We need the short axle that carries a mast guide roller on a pallet stacker. It is welded to a flat steel face, and the roller is then pressed on.

Distances are from that face. The roller's inner ring has a blind bore of 30 mm, 14.5 deep, and its back should sit 8 mm off the face with the nominal 1 mm of shim rings, 30 × 42. Anything from 0 to 2 mm of shims is chosen after welding and again after wear. The roller, 62 in diameter, begins 9 mm off the face, and a weld has to fit behind it. Its load is 8.4 kN radial, centred 19 mm off the face, at each full lift. The welding jig locates the axle on a 12 mm pin along its axis. Eight a truck, 3,200 a year.

This is a small turned piece in S355, which welds without trouble. A collar 40 in diameter and 7 thick stands on the face. It sets the roller's distance with the nominal 1 mm shim, gives the shims a shoulder, and leaves room round its rim for a fillet behind the roller.

The journal is 30.03 for a press fit and 14 long, so it ends half a millimetre short of the bore's floor even with no shims. Its last millimetre is tapered to start the ring straight. A 12 mm bore runs right through for the jig pin, so the axle is held on its own axis while it is welded.

Bending is mild. At the shoulder the lever is 12 mm: 8.4 kN × 12 = 101 N m over 2,583 mm³ gives 39 MPa. At the face the fillet alone carries the load: with a throat of 4 mm round the 40 mm collar, 160 N m over 5,027 mm³ gives 32 MPa, and 8.4 kN over 503 mm² adds 17 MPa of shear. Its legs of 5.7 mm stay below the collar's 7. It is turned, drilled and parted off from bar, and the back is faced in soft jaws.

CAD program (CadQuery, mm):

```python
"""Roller stub."""

import cadquery as cq

STUB_D = 30
STUB_COLLAR = 7
STUB_L = 21
JIG_PIN_D = 12  # the welding jig holds each stub by its bore

STUB_JOURNAL = [(40, STUB_COLLAR), (STUB_D + 0.03, STUB_COLLAR), (STUB_D + 0.03, STUB_L - 1), (STUB_D - 1, STUB_L)]


def turned(profile):
    """Revolves corners (diameter, height) about the Z axis."""
    return (
        cq.Workplane("XZ")
        .polyline([(d / 2, z) for d, z in profile])
        .close()
        .revolve(360, (0, 0), (0, 1))
    )


def make_roller_stub():
    return turned([(JIG_PIN_D, 0), (STUB_JOURNAL[0][0], 0), *STUB_JOURNAL, (JIG_PIN_D, STUB_L)])


result = make_roller_stub()
```
